Pupils use this junction piece to turn a chain of robot modules in any direction. Six go into each robot, 12,000 a year.

Put the datum at its centre. On +x, +y and +z it receives other modules' tabs: 14.4 mm square, 2.5 high, neck 11.6, with a button 5.6 mm across and 0.5 high. On -x and -z it plugs into other modules' slots, which are made for that same tab. Clipped faces lie 0.2 mm apart. Tabs go in and out by hand and must stop in the middle of a face.

The -y side is closed by a separate cap, 21 mm square and 1.6 thick, whose inner face is at y = -8.9 and whose spigot enters 1.3 mm. The cap continues the slots on +x and +z to their mouths.

The hardest-worked cube holds the root of a barrel that a stretched band bends with 0.6 N m. Another has the 7 N band hooked under one slot's lip.

The cap's outline makes this a 21 mm cube. That suits the clips: two slots on neighbouring faces leave a corner post about 3.2 mm square between them, which carries their lips.

Each slot has one mouth and a blind end that stops the tab in the middle. Its floor is a leaf spring, 1.6 mm thick and 13.8 long, with a hole for the button. The button rides up a short ramp, bends the leaf and clicks in. Fixed floors would have to be forced.

I mould it in ABS, which is springy enough for the leaves and can be cemented to a cap of the same plastic. A solid cube would sink and spoil the fits, so a core from the open -y side hollows it to walls of 1.8 mm, and the same core cuts the slits that free the leaves. Solid tabs would be 4.4 mm thick with the wall behind them, and would sink too. So each of the two has a hole 2 mm across and 3 deep down its button, and round the button a groove 2.5 deep and 8 mm square outside, which leave walls of about 1.8 mm. A slide that draws straight out from each tab forms both. The two tabs are undercut all round, so they fit a slot in either direction. The gate's scar lies in a pocket 0.5 mm deep, below the next module's face.

CAD program (FreeCAD, mm):

```python
"""Cube. Junction cube: slots on three faces and tabs on two; its cap has the third tab."""

import math
import FreeCAD as App
import Part
from FreeCAD import Vector

DRAFT = 0.6
GAP = 0.2  # between the faces of two clipped pieces; their seats close it
TAB, TAB_NECK, TAB_HIGH, TAB_LAND, TAB_BEVEL = 14.4, 11.6, 2.5, 0.9, 0.25
FLANK_ANGLE = 20  # from the face: so flat that a load doesn't wedge the lips apart
CLIP_PLAY, FLANK_PLAY = 0.1, 0.05  # a side; under the head, where the crush ribs take it up
SEAT = 16
CRUSH_TIGHT, CRUSH_TIP = 0.05, (0.1, 1)  # into the slot's flank; across and along the crest
BUTTON_D, BUTTON_TOP_D, BUTTON_HIGH, CATCH_D = 5.6, 5.1, 0.5, 5.6  # the button stands 0.4 deep in its hole
TRACK_DEEP, RAMP_FROM, RAMP_TO = 0.5, 3.2, 5  # the button runs in free, and up a ramp to its hole
LEAF_WIDE, SLIT = TAB_NECK + 2 * CLIP_PLAY, (TAB - TAB_NECK) / 2 - TAB_BEVEL
LEAF_THICK, LEAF_ROOT, LEAF_TIP = 1.6, -6.5, 7.3
CUBE = 21
CUBE_WALL = 1.8
CAP_THICK = 1.6
X_AXIS, Y_AXIS, Z_AXIS = Vector(1, 0, 0), Vector(0, 1, 0), Vector(0, 0, 1)


def lean(height, angle=DRAFT):
    """How far a drafted wall leans over that height."""
    return height * math.tan(math.radians(angle))


def placed(shape, place):
    return shape.transformed(place.toMatrix())


def polygon(points):
    """A closed wire through the points."""
    return Part.makePolygon([*points, points[0]])


def rectangle(wide, long, z):
    """A rectangle round the z axis."""
    x, y = wide / 2, long / 2
    return polygon([Vector(-x, -y, z), Vector(x, -y, z), Vector(x, y, z), Vector(-x, y, z)])


def rounded_square(low, high, radius, z=0, rounded=4):
    """A square from (low, low) to (high, high); with three rounded corners, the one at (high, high) is sharp."""
    corners = [Vector(low, high, z), Vector(low, low, z), Vector(high, low, z), Vector(high, high, z)]
    arcs = []
    for i, corner in enumerate(corners):
        r = radius if i < rounded else 0
        back = (corners[i - 1] - corner).normalize() * r
        ahead = (corners[(i + 1) % 4] - corner).normalize() * r
        arcs.append((corner + back, corner + (back + ahead) * (1 - math.sqrt(0.5)), corner + ahead))
    edges = []
    for i, arc in enumerate(arcs):
        edges.append(Part.LineSegment(arcs[i - 1][2], arc[0]).toShape())
        if i < rounded:
            edges.append(Part.Arc(*arc).toShape())
    return Part.Wire(edges)


def drafted_block(low, high, radius, height, draft=DRAFT, rounded=4):
    """A rounded square on z = 0, raised with walls that lean inward."""
    inset = lean(height, draft)
    base = rounded_square(low, high, radius, 0, rounded)
    top = rounded_square(low + inset, high - inset, radius - inset, height, rounded)
    return Part.makeLoft([base, top], True, True)


def flank(x):
    """The height of the tab's flank at x from its middle."""
    return TAB_HIGH - TAB_LAND - lean(TAB / 2 - x, FLANK_ANGLE)


def dovetail(play=0.0, lift=0.0, root=0.6):
    """The clip's section: a neck that flares to a bevelled head. A slot has play at its sides and floor and lift under the head."""
    neck, head, top = TAB_NECK / 2 + play, TAB / 2 + play, TAB_HIGH + play
    half = [(neck, -root), (neck, flank(neck) - lift), (head, flank(head) - lift), (head, top - TAB_BEVEL), (head - TAB_BEVEL, top)]
    return [*half, *[(-x, z) for x, z in half[::-1]]]


def rail(start, end, play=0.0, lift=0.0, root=0.6):
    """A dovetail along y from start to end, its head toward +z."""
    section = polygon([Vector(x, start, z) for x, z in dovetail(play, lift, root)])
    return Part.Face(section).extrude(Vector(0, end - start, 0))


def seat():
    """What a clip's face at z = 0 bears on."""
    return Part.makeBox(SEAT, SEAT, 0.4 + GAP / 2, Vector(-SEAT / 2, -SEAT / 2, -0.4))


def button():
    slope = (BUTTON_D - BUTTON_TOP_D) / 2 / BUTTON_HIGH
    return Part.makeCone(BUTTON_D / 2 + 0.2 * slope, BUTTON_TOP_D / 2, BUTTON_HIGH + 0.2, Vector(0, 0, TAB_HIGH - 0.2))


def crush_ribs():
    """A short rib in the middle of each flank, ramped both ways."""
    middle, high = (TAB + TAB_NECK) / 4, FLANK_PLAY + CRUSH_TIGHT
    root = rectangle(CRUSH_TIP[0] + 4 * high, CRUSH_TIP[1] + 16 * high, high)
    rib = Part.makeLoft([root, rectangle(*CRUSH_TIP, -high)], True)
    on_flank = App.Placement(Vector(middle, 0, flank(middle)), App.Rotation(Y_AXIS, -FLANK_ANGLE))
    return [placed(rib, App.Placement(Vector(), App.Rotation(Z_AXIS, turn)) * on_flank) for turn in range(0, 360, 90)]


def tab():
    """The male clip on z = 0; its round corners lead it in, either way round."""
    clip = rail(-TAB, TAB)
    clip = clip.common(clip.rotated(Vector(), Z_AXIS, 90))
    side, high = TAB + 0.1, TAB_HIGH + 1
    outline = Part.Face(rounded_square(-side / 2, side / 2, 1.2, -high))
    clip = clip.common(outline.extrude(Vector(0, 0, 2 * high)))
    return clip.fuse([button(), *crush_ribs(), seat()]).removeSplitter()


STOP, FLOOR_DEEP = -TAB / 2 - CLIP_PLAY, TAB_HIGH + CLIP_PLAY - GAP
SUNK_FLOOR = FLOOR_DEEP + TRACK_DEEP


def slot(start, end):
    """What the female clip takes out of a face at z = 0 that looks toward +z. It runs along y."""
    cut = rail(start, end, CLIP_PLAY, FLANK_PLAY, root=2)
    return placed(cut, App.Placement(Vector(0, 0, GAP), App.Rotation(Y_AXIS, 180)))


def track(end):
    """The button's way in from a mouth at y = end, and the ramp at which it bends the leaf."""
    side = [(RAMP_FROM, -FLOOR_DEEP), (RAMP_TO, -SUNK_FLOOR), (end, -SUNK_FLOOR), (end, -FLOOR_DEEP)]
    way_in = Part.Face(polygon([Vector(-LEAF_WIDE / 2, y, z) for y, z in side]))
    return way_in.extrude(Vector(LEAF_WIDE, 0, 0))


def blind_slot(end):
    """A slot with one mouth, and a stop for the tab."""
    return slot(STOP, end).fuse(track(end)).removeSplitter()


def slits(start, end, tip, wide=LEAF_WIDE, deep=LEAF_THICK):
    """What cuts a leaf free in a slot's floor, from y = start to its tip."""
    bottom = -FLOOR_DEEP - deep
    cut = Part.makeBox(wide + 2 * SLIT, end - start, deep, Vector(-wide / 2 - SLIT, start, bottom))
    return cut.cut(Part.makeBox(wide, tip - start, deep, Vector(-wide / 2, start, bottom)))


def catch_hole(deep):
    """The hole in a slot's floor that the button clicks into."""
    return Part.makeCylinder(CATCH_D / 2, deep + 0.5, Vector(0, 0, -FLOOR_DEEP - deep))


def free_leaf(place, wide=LEAF_WIDE):
    """The slits and the hole of a leaf that is cored from behind."""
    return [placed(slits(LEAF_ROOT, LEAF_TIP + SLIT, LEAF_TIP, wide), place), placed(catch_hole(LEAF_THICK), place)]


def facing(origin, out, along):
    """The place of a clip on a face: out of the face, and along its slot or its pull."""
    return App.Placement(origin, App.Rotation(along.cross(out), along, out, "ZXY"))


CUBE_SLOTS = [facing(Vector(CUBE / 2, 0, 0), X_AXIS, Vector(0, -1, 0)), facing(Vector(0, 0, CUBE / 2), Z_AXIS, Vector(0, -1, 0))]
CUBE_END_SLOT = facing(Vector(0, CUBE / 2, 0), Y_AXIS, Vector(-1, 0, 0))
CUBE_SEAM, CUBE_INSIDE = CAP_THICK - CUBE / 2, CUBE / 2 - FLOOR_DEEP - LEAF_THICK
CUBE_GATE, GATE_POCKET = (0, CUBE / 2 - 1.4, CUBE / 2), (3, 0.5)  # the gate's scar lies in a pocket, below the next piece


def cube_form():
    """The cube's block, from its far end to the seam with its cap."""
    far = drafted_block(-CUBE / 2, CUBE / 2, 2.2, CUBE / 2)
    far = far.makeFillet(1.2, [e for e in far.Edges if e.CenterOfMass.z > CUBE / 2 - 0.01])
    near = drafted_block(-CUBE / 2, CUBE / 2, 2.2, -CUBE_SEAM)
    far = far.rotated(Vector(), X_AXIS, -90)
    near = near.rotated(Vector(), X_AXIS, 90)
    return far.fuse(near).removeSplitter()


def cube_slots(end=CUBE):
    """The two slots whose mouths are in the cap."""
    return [placed(blind_slot(end), place) for place in CUBE_SLOTS]


def cube_room():
    """The inside, cored from the cap's side, with the slits round the three leaves and the hole in the far one."""
    deep = CUBE_INSIDE - CUBE_SEAM
    side = CUBE_INSIDE + CUBE / 2 - CUBE_WALL - lean(deep)
    room = drafted_block(CUBE_INSIDE - side, CUBE_INSIDE, 0.4, deep, -DRAFT, rounded=3)
    room = placed(room, App.Placement(Vector(0, CUBE_INSIDE, 0), App.Rotation(X_AXIS, 90)))
    leaves = [placed(slits(LEAF_ROOT, -CUBE_SEAM, LEAF_TIP), place) for place in CUBE_SLOTS]
    return [room, *leaves, *free_leaf(CUBE_END_SLOT, 2 * (CUBE_INSIDE - SLIT))]


def tab_core():
    """What cores a tab from outside: a groove round its button and a hole down it, which leave the cube's wall between them."""
    side, hole, high = TAB_NECK - 2 * CUBE_WALL, BUTTON_D / 2 - CUBE_WALL, TAB_HIGH + 1
    core = drafted_block(-side / 2, side / 2, 0.5, high, -DRAFT)
    core = core.cut(Part.makeCone(BUTTON_D / 2, BUTTON_D / 2 - lean(high), high))
    return core.fuse(Part.makeCone(hole, hole + lean(high), high))


cube = cube_form()
for out in (Vector(-1, 0, 0), Vector(0, 0, -1)):
    place = facing(out * (CUBE / 2), out, Y_AXIS)
    cube = cube.fuse(placed(tab(), place)).removeSplitter()
    cube = cube.cut(placed(tab_core(), place))
cube = cube.fuse([placed(seat(), place) for place in (*CUBE_SLOTS, CUBE_END_SLOT)]).removeSplitter()
cube = cube.cut([*cube_slots(), placed(blind_slot(CUBE), CUBE_END_SLOT)])
cube = cube.cut([*cube_room(), *[placed(catch_hole(LEAF_THICK), place) for place in CUBE_SLOTS]])
pocket = Vector(*CUBE_GATE) - Vector(0, 0, GATE_POCKET[1])
cube = cube.cut(Part.makeCone(GATE_POCKET[0] / 2 - 0.3, GATE_POCKET[0] / 2, 2 * GATE_POCKET[1], pocket))

result = cube.removeSplitter()
Part.show(result)
```
